- This is the rail on which a person on a tall stool rests the feet, from any side.
- It lies on four spoke ends, 90 degrees apart, with their centres on a 255 mm radius. The spoke ends are shaped to suit the rail.
- One M5 screw comes up through each spoke end and reaches 11 mm above the rail's lowest point.
- Room: the chair back's tube passes 28 mm above the rail's lowest point.
- Load: 600 N down, anywhere on the rail, also midway between spokes.
- Shoes scrape it daily and floors are mopped under it.
- 20,000 are needed a year.

A round tube is comfortable underfoot from every side and can be rolled to one radius, so the rail is a hoop of 20 x 2 mm S235 tube, 530 mm across, with 8 mm left under the passing back.

The worst place is midway between spokes, 361 mm apart. Taken as hinged there, the curved tube sees 300 N × 255 mm × tan 45° = 77 Nm. Over a section modulus of 464 mm³ that is 165 MPa, below the steel's yield of 235.

The hoop is butt-welded midway between two spokes, clear of the screw holes. That is also the worst place, so the weld must reach through the whole wall. A 2 mm wall is too thin for a useful M5 thread. Four 7 mm countersunk holes in the underside therefore take blind rivet nuts, and the screws stay out of sight.

The tube is polished and chromed after drilling, since paint would soon wear through under shoes.

CAD program (CadQuery, mm):

```python
"""Foot ring. Rolled tube, butt-welded between two spokes and polished.

The origin is the hoop's centre at the tube's mid-height, 10 above the rail's lowest point.
"""

import cadquery as cq

RIVET_D = 7
RIVET_HEAD = 8
RING_R = 255
RING_D = 20
RING_WALL = 2
SPOKES = 4


def turned(profile):
    """A profile (r, z) revolved about z."""
    return cq.Workplane("XZ").polyline(profile).close().revolve(360, (0, 0, 0), (0, 1, 0))


def rivet_hole():
    """Countersunk hole through one wall of a tube, for an M5 rivet nut."""
    return turned([(0, -5), (RIVET_D / 2, -5), (RIVET_D / 2, (RIVET_D - RIVET_HEAD) / 2), (RIVET_HEAD / 2 + 1, 1), (0, 1)])


hole = rivet_hole().val()
ring_nuts = (
    cq.Workplane(cq.Plane((0, 0, -RING_D / 2), (1, 0, 0), (0, 0, -1)))
    .polarArray(RING_R, 0, 360, SPOKES)
    .eachpoint(lambda at: hole.moved(at), useLocalCoordinates=True)
)

# The tube's seam lies midway between two spokes, clear of the holes
result = (
    cq.Workplane("XZ")
    .transformed(rotate=(0, 180 / SPOKES, 0))
    .moveTo(RING_R, 0)
    .circle(RING_D / 2)
    .circle(RING_D / 2 - RING_WALL)
    .revolve(360, (0, 0, 0), (0, 1, 0), clean=False)
    .cut(ring_nuts, clean=False)
)
```
